An air curtain's jet is aimed by a hand-tilted aluminium vane, and this piece carries each of its ends. Datum: the pivot axis, and the support's flat face toward the vane.

The vane is a coated, sawn, hollow teardrop. Its 5 mm nose radius is centred on the pivot, and its 2.5 mm tail radius lies 26.5 mm away. It ends 5 mm from the support's face.

The support has an 8.1 mm hole, 6 mm deep, on the axis. Opposite the tail, a curved slot 6.4 mm wide and 2 mm deep runs at 17 mm radius and limits the travel to 30° each way. A wave washer of 8.4 mm bore and two shims of 8 mm bore, all 14 mm outside and 1.3 mm high together, press on the support with 20 N. An 11 mm washer and a 3.5 mm tapping screw retain the assembly behind the hole.

A hand may push 30 N at the vane's edge, 29 mm from the axis, against the stop. Indoor air; 16,000 pieces a year.

One ABS moulding can be end cover, pivot and stop together. Its sleeve goes over the outside of the vane, overlaps it by 7.8 mm and hides the saw cut. The teardrop shape carries the torque, so the fit needs no glue. Four small crush ribs take up the play against rattle.

The pivot pin is 7.8 mm across, which leaves 0.3 mm in the support's hole. It is 7.3 mm long and so ends level with the back of that hole, where the washer is screwed on. The bore for the screw runs right through, which keeps the walls even.

The end plate has a tail on the side away from the vane. It carries a 6 mm peg at 17 mm radius that runs in the slot. If this end takes the whole push, the peg carries 30 × 29 / 17 = 51 N. At 2.3 mm from the plate that bends it to about 6 MPa, which is low for ABS.

CAD program (CadQuery, mm):

```python
"""Vane plug. The pivot is the Z axis; Z = 0 is the end plate's outer face, 1.3 mm from the support's face, and +Z points into the support."""

from math import asin, cos, degrees, radians, sin, sqrt

import cadquery as cq

SIDES = (-1, 1)
WALL, DRAFT = 2, 1  # mouldings
PILOT = {2.9: 2.3, 3.5: 2.7, 4.2: 3.2}
VANE_CHORD, VANE_TAIL_R = 34, 2.5
VANE_NOSE_R = 5
VANE_SPAN = VANE_CHORD - VANE_NOSE_R - VANE_TAIL_R
VANE_TAPER = degrees(asin((VANE_NOSE_R - VANE_TAIL_R) / VANE_SPAN))
PLUG_L, PLUG_WALL = 11.5, 1.5
PLUG_END = 3
RIB_D = 1
RIB_L = 5
WAVE = 0.7
SHIM = 0.3
PLUG_GAP = WAVE + 2 * SHIM
PIN_D, PIN_L, PEG_D, PEG_R = 7.8, 6, 6, 17


def polar(r, angle):
    return cq.Vector(r * cos(radians(angle)), r * sin(radians(angle)))


def boss(d, z0, z1, x=0, draft=DRAFT):
    """A round boss, or cored hole, that tapers from d at z0 toward z1."""
    return cq.Workplane("XY", origin=(x, 0, z0)).circle(d / 2).extrude(z1 - z0, taper=draft)


def vane_section(grow=0, peg_tail=False):
    """A teardrop with its nose on the pivot, facing the fan."""
    nose_r, tail_r = VANE_NOSE_R + grow, VANE_TAIL_R + grow
    nose = polar(nose_r, -90 - VANE_TAPER)
    tail = polar(tail_r, -90 - VANE_TAPER) - cq.Vector(VANE_SPAN, 0)
    section = (
        cq.Workplane("XY", origin=(0, 0, -PLUG_END))
        .moveTo(tail.x, tail.y)
        .lineTo(nose.x, nose.y)
    )
    if peg_tail:
        x = sqrt(nose_r**2 - PEG_D**2)  # where the tail leaves the nose
        mid = polar(nose_r, -80)
        section = (
            section.threePointArc((mid.x, mid.y), (x, -PEG_D))
            .lineTo(PEG_R, -PEG_D)
            .threePointArc((PEG_R + PEG_D, 0), (PEG_R, PEG_D))
            .lineTo(x, PEG_D)
            .threePointArc((mid.x, -mid.y), (nose.x, -nose.y))
        )
    else:
        section = section.threePointArc((nose_r, 0), (nose.x, -nose.y))
    return (
        section.lineTo(tail.x, -tail.y)
        .threePointArc((-VANE_SPAN - tail_r, 0), (tail.x, tail.y))
        .close()
    )


ribs = [
    polar(VANE_NOSE_R - x * sin(radians(VANE_TAPER)) + RIB_D / 2 - 0.045, s * (90 + VANE_TAPER))
    - cq.Vector(x, 0)
    for x in (3, VANE_SPAN - 3)
    for s in SIDES
]

# end plate, with a tail for the stop peg
plug = vane_section(PLUG_WALL, peg_tail=True).extrude(PLUG_END, taper=DRAFT)
plug = plug.union(vane_section(PLUG_WALL).extrude(PLUG_END - PLUG_L, taper=0.5))
plug = plug.cut(vane_section(0.2).extrude(PLUG_END - PLUG_L, taper=-0.5))
# crush ribs, 0.09 tight across the bare vane, 0.23 with a coat of 0.07 on each side
plug = plug.union(
    cq.Workplane("XY", origin=(0, 0, -PLUG_END - RIB_L))
    .pushPoints(ribs)
    .circle(RIB_D / 2)
    .extrude(RIB_L)
)
plug = plug.union(boss(PIN_D, 0, PLUG_GAP + PIN_L, draft=0.5))
plug = plug.cut(boss(PILOT[3.5], PLUG_GAP + PIN_L, -PLUG_END, draft=0.5))
plug = plug.union(boss(PEG_D, 0, PLUG_GAP + WALL, x=PEG_R))
plug = plug.cut(boss(PEG_D - 3.6, PLUG_GAP + WALL, -1, x=PEG_R))

result = plug
```
